We need a bracket that carries a front caster beside the swinging arm of a small transport robot. One design should serve left and right; 400 a year.

Datum: the caster's swivel axis, at the top of its plate. The plate is 2.5 thick, 77 × 67, with holes for M8 at 61.5 lengthwise and 51.5 across. The arm is a 28 mm aluminium plate on edge. Its flat outer face stands 34 inboard of the axis, and covers heights 0 to 18 from 50 ahead to 50 behind. You may drill it.

Laden braking puts 400 N on the caster; allow 740, its rating, for knocks. The wheel touches the floor 30 off the axis, in any direction. Outboard 38 mm are free, upward 22. The caster must return to the same place after service, though bracket and arm are drilled in separate jigs.

With the wheel turned outward, 740 N acts 34 + 30 = 64 mm from the arm's face: 47 N m that tries to open the joint. I use the full 18 mm of the arm's height and 100 mm of its length. Three M6 screws at about 9 kN each keep that face closed up to 27 kN × 18/6 = 81 N m.

The screws enter the edge at 0 and ±43, so the outer two pass outside the caster's M8 threads with 5 mm of metal between. Their threads are 16 deep. The M8 threads run right through, so the caster needs no nuts.

Two 5 mm dowels bring the shelf back to its place. One sits in a reamed hole and the other in a 7 × 5 slot, because separate jigs won't hold their distance exactly.

It is a plain block, so I saw it from aluminium flat bar and mill only the edge that meets the arm.

CAD program (build123d, mm):

```python
"""Caster shelf. The origin lies on the caster's plate; the edge at -y meets the rocker."""

from build123d import *

LOW = (Align.CENTER, Align.CENTER, Align.MIN)
FORE = (1, 0, 0)
RIGHT = (0, -1, 0)
CASTER_Y = 166
CASTER_HOLES = (61.5, 51.5)
WHEEL_Y = 186
BRAKE_BACK = -54
ARCH_Y = WHEEL_Y + BRAKE_BACK
SHELF, SHELF_SCREWS, SHELF_DOWELS = (100, 2 * (CASTER_Y - ARCH_Y), 18), (-43, 0, 43), (-15, 15)
END_TAP = 16
DOWEL_D = 5
DOWEL_DEEP = 11
DOWEL_SLOT = 7  # the shelf takes one dowel in a reamed hole and the other in a slot, so that their distance may scatter


def facing(at, way):
    """A place whose z points that way, as a screw's head does."""
    return Plane(at, z_dir=way).location


with BuildPart() as shelf:
    Box(*SHELF, align=LOW)
    with GridLocations(*CASTER_HOLES, 2, 2):
        Hole(4)  # M8
    for d, depth, xs in ((6, END_TAP, SHELF_SCREWS), (DOWEL_D, DOWEL_DEEP, SHELF_DOWELS[:1])):
        with Locations(*[facing((x, -SHELF[1] / 2, SHELF[2] / 2), RIGHT) for x in xs]):
            Hole(d / 2, depth)
    with BuildSketch(Plane((SHELF_DOWELS[1], -SHELF[1] / 2, SHELF[2] / 2), FORE, RIGHT)):
        SlotOverall(DOWEL_SLOT, DOWEL_D)
    extrude(amount=-DOWEL_DEEP, mode=Mode.SUBTRACT)

result = shelf.part
```
